In a small circuit breaker, made 2,000,000 times a year, this pawl turns on the contact carrier's 2 mm pin; a wire link pushes it with up to 24 N, and its toe leans on a latch until a fault draws the latch away. Seen latched, from the pin's axis, the latch turns about a point 5.5 mm rearward and 5 mm down, round which lie its hub, 2.6 mm in radius, and its catch, a hollow face of 7 mm radius from 201° to 207° anticlockwise from rearward; the link's 1.5 mm leg stands 2.6 mm from the pin at 189°. Above the middle plane the carrier ends at 0.9 mm, the latch fills 1.1 to 4.0 mm, the link's crossbar 5.75 to 7.25 mm, and the cover starts at 7.5 mm; once freed, the pawl swings up to 80° from its latched place inside the half-turned latch's wall, 8.5 mm from its pin, and switching off draws it back to 15° beyond that place.

The toe must hold the link's thrust, then let go cleanly. The link acts at most 2.6 mm from the pin and the toe about 6.9 mm, so the catch sees about 24 × 2.6 / 6.9 = 9 N.

The pawl is a plate 2.9 mm thick at the latch's own level, injection moulded in glass-filled polyamide. The plate has no draft, so the toe meets the catch over its full thickness. The toe's tip is 8.2 mm from the pin and passes the half-turned latch's wall with 0.3 mm to spare.

When the link pulls, the pawl's straight back comes to rest on the latch's hub, which limits the return swing.

A hub of 1.9 mm radius rises to 0.2 mm below the cover, which keeps the pawl on its pin. Half of this hub is cut away, because the link's crossbar sweeps past there. The bores are 2.1 mm for the pin and 1.6 mm for the link, with 0.75 mm between them.

The part in build123d (millimetres):

```python
"""Pawl. About its pin. Pushed, its toe bears on the catch; pulled, its back bears on the latch's hub."""

from math import cos, radians, sin
from build123d import *

DRAFT = 0.6
PLAY = 0.1
HALF = 8.9
WALL = 1.4
FLOOR = HALF - WALL
PIN_BORE = 2.1
LINK_D = 1.5
PAWL_PIN = (-5.5, 5)
EYE_R = 2.6
EYE_ANGLE = 189
LATCH_LOW = 1.1
LATCH_TOP = 4
CATCH_R = 7
CATCH_ANGLE = 207


def polar(radius, angle, centre=(0, 0)):
    return centre[0] + radius * cos(radians(angle)), centre[1] + radius * sin(radians(angle))


def from_pawl_pin(radius, angle):
    return polar(radius, angle, (-PAWL_PIN[0], -PAWL_PIN[1]))


TOE = from_pawl_pin(CATCH_R - PLAY / 2, CATCH_ANGLE)


def profile(corners):
    """A polygon from corners (x, y) or (x, y, radius)."""
    with BuildSketch() as sketch:
        with BuildLine():
            Polyline([c[:2] for c in corners], close=True)
        make_face()
        for x, y, radius in [c for c in corners if c[2:] and c[2]]:
            fillet(sketch.vertices().sort_by_distance((x, y))[0], radius)
    return sketch.sketch


def patches(*boxes, discs=()):
    """Rectangles (x0, y0, x1, y1) and discs (centre, radius) as one sketch."""
    with BuildSketch() as sketch:
        for x0, y0, x1, y1 in boxes:
            with Locations(((x0 + x1) / 2, (y0 + y1) / 2)):
                Rectangle(abs(x1 - x0), abs(y1 - y0))
        for centre, radius in discs:
            with Locations(centre):
                Circle(radius)
    return sketch.sketch


def layer(sketch, start, end, mode=Mode.ADD, taper=DRAFT):
    """Extrudes a sketch from one level to another, narrowing by the draft."""
    solids, way = [], 1 if end > start else -1
    for face in sketch.faces():
        solid = Solid.extrude(Pos(0, 0, start) * face, (0, 0, end - start))
        walls = [f for f in solid.faces() if abs(f.normal_at().Z) < 0.5]
        solids.append(solid.draft(walls, Plane((0, 0, start), z_dir=(0, 0, way)), taper) if taper else solid)
    add(solids, mode=mode)


toe = [from_pawl_pin(CATCH_R - PLAY, CATCH_ANGLE - 10), TOE, from_pawl_pin(CATCH_R - 1.8, CATCH_ANGLE)]
with BuildPart() as pawl:
    with BuildSketch(Plane.XY.offset(LATCH_LOW)):
        add(profile([*toe, (2.4, 2.3, 1.5), (-5.4, 1.9, 2), (-5.1, -2.2, 1.5), (-2.2, -3.5, 2)]))
    extrude(amount=LATCH_TOP - LATCH_LOW)
    layer(patches(discs=[((0, 0), 1.9)]), LATCH_TOP, FLOOR - 0.2)  # the cover keeps this hub down
    layer(Rot(0, 0, 55) * patches((-3, -3, 0, 3)), LATCH_TOP, FLOOR, Mode.SUBTRACT, taper=-DRAFT)  # clears the link, tripped too
    Hole(PIN_BORE / 2)
    with Locations(polar(EYE_R, EYE_ANGLE)):
        Hole((LINK_D + PLAY) / 2)

result = pawl.part
```
